A platform cart's two castors sit on a plate that swings 2 degrees each way about a lengthwise 16 mm pin, and this part, one at each side of the front beam, holds an end of that pin. Taking the pin's axis as datum, the aluminium beam is 69.85 mm across between the two parts, its underside lies 21 mm above the axis and its top 59 mm above, and the swinging plate's top lies 17.1 mm below. A flanged plain bush, 18 mm outside with an 11 mm barrel and a 24 mm flange, goes in from the side facing the beam; up to 2.7 kN presses upward on one part when the load stands at the front and the castors trail, and the yearly need is 200.

Each lug must pass up to 2.7 kN from the pin into the beam's side. I laser-cut it from 12.7 mm 6061-T6 plate and weld it on, since the beam is aluminium too. The plate is thicker than the bush's barrel is long, and the barrel bears on it over 10 mm with 2,700/(18 x 10) = 15 MPa.

The upper part is 80 mm wide and reaches 48 mm above the axis, so 27 mm of it overlaps the beam for the weld. Below the beam the plate only has to surround the bore, so it tapers to a rounded nose 15 mm under the axis. That leaves 2.1 mm above the swinging plate when it is level, and still more than 1.5 mm at 2 degrees.

The bore is 18 mm, with a 1 mm chamfer on the beam side that clears the root of the bush's flange. Welding would pull two finished bores out of line, so both are reamed together afterwards.

The model, in CadQuery:

```python
"""Rocker lug. The origin is on the pin's axis, in the face against the beam; y points up and z away from the beam."""

import cadquery as cq

PAD_T = 15.88
CASTOR_H = 229
BEAM_H = 76.2
UNDER = CASTOR_H + PAD_T
TOP = UNDER + BEAM_H
ROCKER_Z = 262
FRONT_BEAM_H = 38.1
FRONT_BEAM_Z = TOP - FRONT_BEAM_H  # its underside
LUG_PLATE, LUG_W, LUG_TOP, LUG_NOSE = 12.7, 80, 48, 15
LINER_D = 18
LINER_T = 1

half = [(LUG_W / 2, LUG_TOP), (LUG_W / 2, FRONT_BEAM_Z - ROCKER_Z), (LUG_NOSE - 2, -LUG_NOSE)]
lug = (
    cq.Workplane("XY")
    .polyline([*half, *[(-x, y) for x, y in half[::-1]]])
    .close()
    .extrude(LUG_PLATE)
    .edges("|Z").edges(">>Y[1]").fillet(10)
    .edges("|Z").edges(">Y").fillet(3)
    .edges("|Z").edges("<Y").fillet(12)
    .faces("<Z").workplane(origin=(0, 0, 0))
    .cskHole(LINER_D, LINER_D + 2 * LINER_T, 90)  # H7
)

result = lug
```
